A toy robot shoots darts from a round opening in its chest. This piece frames the opening and glows when two lamps behind it are lit.

- Datum: the opening's axis and the flat chest face round it, which is 54 mm across.
- A raised collar surrounds the opening: 35.4 mm outside, 1.6 mm high. The piece is centred on it.
- Two 3 mm lamps shine forward through the face, 22.5 mm left and right of the axis. Their tips end just below the face.
- The light should look spread out, not like two points.
- Darts and small hands knock against it. It must not splinter.
- Its front should carry some technical-looking detail.
- 100,000 a year.

The lamps lie at 22.5 mm, so the ring must cover 21 to 24 mm of radius. It runs from a 35.6 mm bore, which leaves 0.1 mm round the collar, to 50.6 mm outside, which stays on the flat.

It has to pass light and survive knocks, so it is polycarbonate, injection moulded. A frosted surface scatters the two beams. The gate sits at the rim, away from the face that one looks at.

The section is 2.3 mm high at the bore, above the 1.6 mm collar, and falls to 1 mm at the rim. That leaves no tall outer edge to catch a finger. The back is flat and takes cement on the chest face.

Four groups of fine grooves, a cross between two sets of three bars, are sunk to 1.8 mm above the back. They are shallow, all open to the front, and leave the mould with the face.

CAD program (CadQuery, mm):

```python
"""Chest ring."""

import cadquery as cq

RING_D = 50.6
RING_BORE = 35.6


def make_chest_ring():
    profile = [
        (RING_BORE / 2, 0),
        (RING_BORE / 2 + 0.1, 2.3),
        (RING_D / 2 - 2.5, 2.1),
        (RING_D / 2 - 0.05, 1),
        (RING_D / 2, 0),
    ]
    ring = cq.Workplane("XZ").polyline(profile).close().revolve(360, (0, 0), (0, 1))
    # The centre of each circular edge lies on the ring's axis
    for height, radius in [(1, 0.5), (2.1, 5), (2.3, 0.7)]:
        ring = ring.edges(cq.selectors.NearestToPointSelector((0, 0, height))).fillet(radius)

    plane = cq.Workplane("XY", origin=((RING_D + RING_BORE) / 4, 0, 1.8))
    bars = [(0, y + dy) for y in (-4.8, 4.8) for dy in (-1.1, 0, 1.1)]
    marks = (
        plane.pushPoints(bars).rect(3.6, 0.5).extrude(1)
        .union(plane.rect(3.6, 0.7).extrude(1))
        .union(plane.rect(0.7, 5.2).extrude(1))
    )
    for i in range(4):
        ring = ring.cut(marks.rotate((0, 0, 0), (0, 0, 1), 90 * i))
    return ring


result = make_chest_ring()
```
